- Locks a sliding 8 kg cargo box in a drone. It closes by itself when the box is pushed in, and opens to one thumb with at most 15 N.
- Datum: a 4 mm pivot pin across a channel-shaped runner, 42 mm wide and 13 mm deep, open below. The box slides on its top, 7 mm above the pin.
- A 25 mm square crossbar lies ahead, its top level with the runner's. Its near face is 86.5 mm from the pin, and the thumb reaches in from beyond it.
- The box has a rib across its base, 8 mm high, with its front face 68 mm ahead of the pin when home. The box can rise 1.2 mm.
- A spring, 23.5 mm long when fitted below the runner's 1.5 mm top, pushes down with 38 N, 20 mm behind the pin. A self-clinching M3 standoff, 10 mm long and pressed into a 4.2 mm hole in the catch, is the peg that centres it.
- Forward pull of the box: 80 N.
- Dust and grit. Ten a year.

One folded lever can be catch, pivot and thumb tab together, so I laser-cut it from 2 mm 5052-H32. Cheeks bent up on each side straddle the runner with 0.5 mm of play and carry the pin.

Ahead, two blades rise behind the crossbar and end in barbs bent over by 60°. A box pushed in rides up their slope and presses them down. When it pulls out, the rib meets their tips with 5.7 mm of overlap, far above the 1.2 mm it can rise. The pull acts 12.7 mm above the pin, so it also tries to turn the lever open, with 80 × 12.7 = 1,016 N mm. The spring holds 38 × 20 = 760 of that. Friction on the rib must hold the other 256, which is 3.7 N at 69 mm and takes a coefficient of only 0.05.

The blades stand 0.5 mm clear of the crossbar, which backs them only once they have given that much. Without its help each bends from its root: 40 N × 32 mm over 16 mm³, about 80 MPa. The base bends hardest just ahead of the cheeks, where relief slots leave a neck 35 mm wide for both blades: 80 N × 32 mm over 23 mm³, about 110 MPa, still under the 160 MPa at which 5052-H32 may yield.

The tab is 44 mm wide and reaches 18 mm beyond the bar. Pressed some 120 mm from the pin, it needs 38 × 20 / 120 = 6 N at first. A heel at the tail meets the runner after 7.5°, which lowers the barbs by about 9 mm and protects the spring.

The part in build123d (millimetres):

```python
"""Box catch. The origin lies on its underside, 20 mm straight below the pin; -y is ahead, z is up."""

from typing import NamedTuple
from build123d import *

TUBE = 25
SHEET = 1.5
CLINCH = {3: (4.2, 6.3, 1.5), 4: (5.4, 7.9, 2)}  # self-clinching nuts: shank, body, height; the M3 shank's hole also takes the spring's peg
FRAME_Y = 100  # less TUBE, this is the way from the drone's middle to the crossbar's
CROSSBAR_Y = FRAME_Y - TUBE
RELIEF = 2
RUNNER_W = 42
CATCH_T, CATCH_PLAY, CATCH_TAB, CATCH_TAIL = 2, 0.5, (44, 18), 26  # CATCH_TAB: width, reach beyond the crossbar
CATCH_SIDE, CATCH_EAR, CATCH_WINDOW = (60, 8), 6, (24, 52)  # CATCH_SIDE: reach before the pivot, least flat
BLADE_W, BLADE_H, BARB_ANGLE, BARB_L = 24, 19, 60, 16
PIVOT_Y = 24
PIVOT_DOWN = 7
PIN_HOLE = 4.1
SPRING_ARM = 20
PIVOT_H = CATCH_T + TUBE - PIVOT_DOWN
HEEL_H = 10
UP = (Align.CENTER, Align.CENTER, Align.MIN)


class Bore(NamedTuple):
    at: tuple
    along: tuple
    d: float
    depth: float


def drill(bores):
    for bore in bores:
        with Locations(Plane(bore.at, z_dir=bore.along)):
            Cylinder(bore.d / 2, bore.depth, align=UP, mode=Mode.SUBTRACT)


def holes(d, *spots):
    with Locations(*spots):
        Circle(d / 2, mode=Mode.SUBTRACT)


class Flange(NamedTuple):
    at: tuple  # middle of the line where the bend starts
    heading: float
    angle: float  # positive folds up
    width: float
    face: Sketch  # the flat beyond the bend, x outward
    then: tuple = ()  # flanges on that flat


def tab(length, width, d=None, spots=(), radius=2):
    """A flat tab along +x with round outer corners and holes."""
    with BuildSketch() as flat:
        Rectangle(length, width, align=(Align.MIN, Align.CENTER))
        fillet(flat.vertices().group_by(Axis.X)[-1], radius)
        if spots:
            holes(d, *spots)
    return flat.sketch


def fold(flat, flanges, t):
    """Adds flanges to the flat that lies at the given place."""
    for flange in flanges:
        start = flat * Pos(*flange.at) * Rot(0, 0, flange.heading)
        hinge = Axis((0, 0, 2 * t), (0, -1, 0)) if flange.angle > 0 else Axis((0, 0, -t), (0, 1, 0))
        with BuildSketch(Plane.YZ, mode=Mode.PRIVATE) as edge:
            Rectangle(flange.width, t, align=(Align.CENTER, Align.MIN))
        revolve(start * edge.sketch, hinge.located(start), abs(flange.angle))
        beyond = start * Pos(hinge.position) * Rot(0, -flange.angle, 0) * Pos(-hinge.position)
        extrude(beyond * flange.face, t, dir=Plane(beyond).z_dir)
        fold(beyond, flange.then, t)


def folded(base, flanges, t=SHEET, bores=()):
    with BuildPart() as piece:
        extrude(base, t, dir=(0, 0, 1))
        fold(Pos(), flanges, t)
        drill(bores)
    return piece.part


CATCH_W = RUNNER_W + 2 * (CATCH_PLAY + CATCH_T)
CATCH_BORES = [Bore((s * CATCH_W / 2, 0, PIVOT_H), (-s, 0, 0), PIN_HOLE, CATCH_T) for s in (1, -1)]


def catch_blank():
    """A channel round the runner, from under its pivot; forward of it the thumb tab."""
    corner, (reach, low) = 2 * CATCH_T, CATCH_SIDE
    half, tongue, ear = CATCH_W / 2 - corner, CATCH_TAB[0] / 2, PIVOT_H + CATCH_EAR - corner
    root = TUBE / 2 - CROSSBAR_Y - PIVOT_Y + CATCH_PLAY + corner
    tip, wing, neck = -CROSSBAR_Y - TUBE / 2 - PIVOT_Y - CATCH_TAB[1], tongue + RELIEF + BLADE_W, -reach - RELIEF
    with BuildSketch() as base:
        side = [(tongue, tip), (tongue, root), (wing, root), (wing, root + low), (tongue + RELIEF, neck), (half, neck), (half, CATCH_TAIL)]
        Polygon(*side, *((-x, y) for x, y in side[::-1]), align=None)
        fillet(base.vertices().group_by(Axis.Y)[0], 8)
        with Locations(*((s * (tongue + RELIEF / 2), root) for s in (1, -1))):
            SlotOverall(2 * RELIEF, RELIEF, rotation=90, mode=Mode.SUBTRACT)
        with Locations(*((s * half, neck + RELIEF / 2) for s in (1, -1))):
            SlotOverall(2 * RELIEF, RELIEF, mode=Mode.SUBTRACT)
        with Locations((0, -CATCH_WINDOW[1] / 2)):
            SlotOverall(*CATCH_WINDOW[::-1], rotation=90, mode=Mode.SUBTRACT)
        holes(CLINCH[3][0], (0, SPRING_ARM))
    middle = (CATCH_TAIL - reach) / 2
    with BuildSketch() as cheek:
        with Locations((0, -middle)):
            Polygon((0, -reach), (low, -reach), (ear, 1 - CATCH_EAR), (ear, CATCH_EAR - 1), (low, CATCH_TAIL), (0, CATCH_TAIL), align=None)
        fillet(cheek.vertices().filter_by(lambda v: v.X > 0), 3)
    with BuildSketch() as blade:
        Rectangle(BLADE_H, BLADE_W, align=(Align.MIN, Align.CENTER))
    barb = Flange((BLADE_H, 0), 0, BARB_ANGLE, BLADE_W, tab(BARB_L, BLADE_W))
    return base.sketch, [*(Flange((s * (wing - BLADE_W / 2), root), -90, 90, BLADE_W, blade.sketch, (barb,)) for s in (1, -1)),
                         Flange((half, middle), 0, 90, reach + CATCH_TAIL, cheek.sketch),
                         Flange((-half, middle), 180, 90, reach + CATCH_TAIL, cheek.sketch.mirror(Plane.XZ)),
                         Flange((0, CATCH_TAIL), 90, 90, 2 * half - RELIEF, tab(HEEL_H - corner, CATCH_W, radius=1))]


result = folded(*catch_blank(), CATCH_T, CATCH_BORES)
```
